A 10 mm sealant hose rises from a moving shelf, arches over and comes down to a ram that slides up and down beside it; the arch needs its fixed leg about 200 mm from the moving one, so that the hose never bends tighter than 100 mm. Taking a point on the shelf's top as datum, there are M5 threads at x 0, y 9 and 29 mm, the shelf ends at y 37.5, and the hose's fixed leg must stand upright through x 7, y 120, z 140, held by a bought clip that carries it 13 mm beside a single M5 screw and 7 mm off its seat. The hose pulls sideways with up to 20 N, and 20 of these are needed a year.

The hose has to be held high and well outside the shelf, so a simple L does it: a foot 132 mm long and an upright 150 high. One bend in 5 mm steel, laser-cut 30 mm wide, makes both.

The sideways pull of 20 N at 140 mm gives 2.8 N m. A 30 × 5 section bends with 2,800 / 125 = 22 MPa, so the arm holds the hose firmly without a rib.

Two 5.5 mm holes in the foot match the shelf's threads and stop the arm from turning. The clip sits on the upright's inner face, at y 127, which brings the hose to y 120. Its M5 thread lies at x −6, 13 mm beside the hose. Five millimetres of steel holds that thread without a nut.

The inside bend radius equals the thickness. Zinc plating protects the steel.

The part in CadQuery (millimetres):

```python
"""Hose arm."""

import cadquery as cq

CLEARANCE = {3: 3.4, 4: 4.5, 5: 5.5, 6: 6.6, 8: 9}

SHEET_T = 5  # also the inside radius of the bend
HOSE_ARM_L = 132
HOSE_ARM_W = 30
HOSE_ARM_H = 150
HOSE_ARM_SCREW_Y = (9, 29)
HOSE_ARM_CLIP = (-6, 140)

HOSE_ARM_SECTION = [
    (0, 0),
    (HOSE_ARM_L, 0),
    (HOSE_ARM_L, HOSE_ARM_H),
    (HOSE_ARM_L - SHEET_T, HOSE_ARM_H),
    (HOSE_ARM_L - SHEET_T, SHEET_T),
    (0, SHEET_T),
]


def make_hose_arm():
    """Holds the fixed leg of the sealant hose's hoop 200 from the moving one."""
    inside = cq.selectors.NearestToPointSelector((0, HOSE_ARM_L - SHEET_T, SHEET_T))
    outside = cq.selectors.NearestToPointSelector((0, HOSE_ARM_L, 0))
    plate = (
        cq.Workplane("YZ")
        .polyline(HOSE_ARM_SECTION)
        .close()
        .extrude(HOSE_ARM_W / 2, both=True)
        .edges("|X")
        .edges(inside)
        .fillet(SHEET_T)
        .edges("|X")
        .edges(outside)
        .fillet(2 * SHEET_T)
    )
    return (
        plate.copyWorkplane(cq.Workplane("XY", origin=(0, 0, SHEET_T)))
        .pushPoints([(0, y) for y in HOSE_ARM_SCREW_Y])
        .hole(CLEARANCE[5], SHEET_T)
        .copyWorkplane(cq.Workplane("XZ", origin=(0, HOSE_ARM_L - SHEET_T, 0)))
        .pushPoints([HOSE_ARM_CLIP])
        .hole(5, SHEET_T)  # tapped
    )


result = make_hose_arm()
```
